- Job: close the top of a floor-standing cabinet against dust and dropped objects. Nobody stands on it.
- Datum: middle of the front edge, y to the rear.
- Cabinet outline: front face at y 0 out to x ±590, then a chamfer to x ±635 at y 90; sides at x ±635; rear face at y 675. The lid ends flush with these.
- It can rest on a front plate (y 92 to 132, x ±500), on the 20 mm wide top edges of two side frames (x 480 to 500 on each side, y 132 to 671) and on a rear panel at y 671. All are level.
- It must come off from above with one hand tool.
- Visible surface, to match painted steel covers. 100 a year.

Nothing heavier than its own weight rests on the lid, so a flat 2 mm sheet without folded edges will do. Between front plate and rear panel it spans 539 mm and sags about 1.2 mm. The covers below already form the corner, so a flange would only add a second edge beside them.

The laser cuts the chamfered outline, with 4 mm radii where the front meets the chamfer and at the rear corners.

Four M6 button screws hold it. They stand at x ±490, in the middle of the side frames' 20 mm edges, at y 185 and 615. They go into the frames and not into the thin covers. Their 6.6 mm holes take up the drilling error. The sheet is powder coated like other unwelded covers.

The part in OpenSCAD (millimetres):

```openscad
// Stand lid, drawn where it sits in the machine: the middle of its front edge, the brief's datum, is at x 0, y 1435, and its underside at z 2553.

$fn = 96;

CLEARANCE = 6.6; // M6
STAND_HALF = 635;
STAND_FRONT_Y = 1435;
STAND_BACK_Y = 2110;
STAND_Z = 2555;
CHAMFER_X = 590;
SHEET = 2;
SHEET_R = 4;
FRONT_PLATE_Y = 1527;
FRAME_HALF = 500;
SIDE_FRAME_T = 20;

FRAME_Z = STAND_Z - SHEET;
SCREW_X = FRAME_HALF - SIDE_FRAME_T / 2;
SCREW_YS = [1620, 2050];
eps = 0.1;

// The front corners turn by less than a right angle, from the front edge into the chamfer.
chamfer_y = FRONT_PLATE_Y - 2;
front_turn = atan2(chamfer_y - STAND_FRONT_Y, STAND_HALF - CHAMFER_X);
front_centre = [CHAMFER_X - SHEET_R * tan(front_turn / 2), STAND_FRONT_Y + SHEET_R];
back_centre = [STAND_HALF - SHEET_R, STAND_BACK_Y - SHEET_R];

module outline() {
    hull()
        for (side = [0, 1])
            mirror([side, 0]) {
                translate(front_centre) circle(r = SHEET_R);
                polygon([front_centre, [STAND_HALF, chamfer_y], back_centre]);
                translate(back_centre) circle(r = SHEET_R);
            }
}

module lid() {
    difference() {
        translate([0, 0, FRAME_Z])
            linear_extrude(height = SHEET)
                outline();

        // Clearance holes
        for (x = [-SCREW_X, SCREW_X], y = SCREW_YS)
            translate([x, y, FRAME_Z - eps])
                cylinder(d = CLEARANCE, h = SHEET + 2 * eps);
    }
}

lid();
```
